- One of four slats across the exhaust of a street sweeper's fan, at the machine's tail.
- Fits between two upright duct walls, 110 mm apart inside, and is welded to both.
- The slats' rear edges follow the leaning tail: each lies 60 mm over the one below and 11 mm further forward. Each slat falls backward at 20°, to turn the air down and let water run out.
- Rain that falls from behind at 55° to the level, or steeper, must land on a slat.
- The duct is free for 150 mm ahead of the rear edges.
- Air: 0.6 m³/s, damp, through the whole duct. A broom handle may push on a slat with 100 N.
- 800 a year.

The rain sets the depth. Drops that just pass a slat's rear edge at 55° must meet the next slat before its front edge. With a 60 mm pitch, 11 mm of lean and 20° of fall, that takes (11 + 60 x 0.70) / (cos 20° + 0.70 x sin 20°) = 45 mm. I make the slat 50 mm deep; 40 mm would let the drops through.

It is a plain rectangle, 110 x 50 mm, laser-cut from 1.5 mm stainless 304. The exhaust is damp, and stainless needs no paint inside the duct. The ends butt on both walls and are welded there, so it needs no tabs or folds.

A 100 N push in the middle gives 100 x 110 / 8 = 1.4 N m with both ends fixed. In a section of 50 x 1.5 mm that is 73 MPa.

The model, in CadQuery:

```python
"""Duct vane."""

import cadquery as cq

DUCT_T = 1.5
DUCT_X = (-440, -327)
VANE = 50

half = (DUCT_X[1] - DUCT_X[0]) / 2 - DUCT_T

result = (
    cq.Workplane("XY")
    .center(0, -VANE / 2)
    .rect(2 * half, VANE)
    .extrude(DUCT_T)
)
```
